Background: each of a drone's five control surfaces has a servo sunk in a bay, and its arm sticks out through the skin to a pushrod. The bay must be closed flush around the arm, and opened again for service. 250 a year, one design for all five.

Datum: the servo shaft, with x along it from the arm's inner face and y aft.
- Recess in the bay's frame: x = -10 to 52, y = -45 to 25, corner radius 4 mm. The skin around it is 1.1 mm thick. The recess's floor is flat and lies 0.3 mm further in than the skin's inside, taken as the mean of the four corners. The skin is curved: on the fin it bulges about 1 mm between the front and rear corners.
- Four posts with pilot holes for 2.2 mm tapping screws at x = -5.5 and 47.5, y = -40.5 and 20.5.
- Arm with link and screw: x = -1 to 12 (the arm alone 0 to 3), about 9 mm wide. It swings 25° each way, and the recess lies up to 26 mm below the shaft.
- Airflow, sun, rain.

A flat plate fits, because the recess is flat. I laser-cut it from 1 mm ASA sheet, which needs no tool. With the 1.1 mm skin around it and the floor 0.3 mm deeper, it lies about 0.4 mm low at the corners, and up to 1.5 mm low halfway along the sides on the fin. So it is not flush, as the brief demands, though those sides run with the airflow. The screws' heads, 1.8 mm high, stand out by about 1.4 mm. Three things must change: the skins must be formed flat around the bay, the plate cut from 1.5 mm sheet, which then stands out by only 0.1 mm, and its holes countersunk for countersunk tapping screws, whose heads are 1.1 mm high. One cover still serves all five. The program below still has the 1 mm plate.

The plate is 61.4 x 69.4 mm, 0.3 mm smaller than the recess on every side, so it drops in without filing. Four 2.5 mm holes match the posts.

The window is set by the deepest bay. There the arm's edge swings out to about 18 mm from the shaft's line, so the window reaches 19 mm each way, 38 mm in all. Across, it runs from x = -2.5 to 13.5, which clears the arm by 2.5 mm and the link's screw by 1.5 mm. Shallower bays need less, and one cover serves all five. The open window lets some rain in; that is the price of an outside arm.

CAD program (CadQuery, mm):

```python
"""Servo cover."""

import cadquery as cq

CLEAR = {2: 2.4, 2.2: 2.5, 2.9: 3.2, 3: 3.4, 4: 4.5, 5: 5.5, 6: 6.6}  # holes for screws
ARM_THICK = 3
BAY_X = (-5, 47)
BAY_Y = (-40, 20)
BAY_LEDGE = 5
COVER_THICK, COVER_GAP, COVER_CORNER = 1, 0.3, 4


def window(x, y, wide, high, corner):
    return (
        cq.Workplane("XY", origin=(x, y, 0))
        .box(wide, high, COVER_THICK, centered=(True, True, False))
        .edges("|Z")
        .fillet(corner)
    )


def strip(xs, ys, corner):
    return window(sum(xs) / 2, sum(ys) / 2, abs(xs[1] - xs[0]), abs(ys[1] - ys[0]), corner)


def grown(span, by):
    return span[0] - by, span[1] + by


COVER_X, COVER_Y = grown(BAY_X, BAY_LEDGE), grown(BAY_Y, BAY_LEDGE)
COVER_SCREWS = [(x, y) for x in grown(COVER_X, -4.5) for y in grown(COVER_Y, -4.5)]


def make_servo_cover():
    return (
        strip(grown(COVER_X, -COVER_GAP), grown(COVER_Y, -COVER_GAP), COVER_CORNER)
        .cut(window(ARM_THICK / 2 + 4, 0, 16, 38, 3))
        .faces(">Z")
        .workplane(origin=(0, 0, 0))
        .pushPoints(COVER_SCREWS)
        .hole(CLEAR[2.2])
    )


result = make_servo_cover()
```
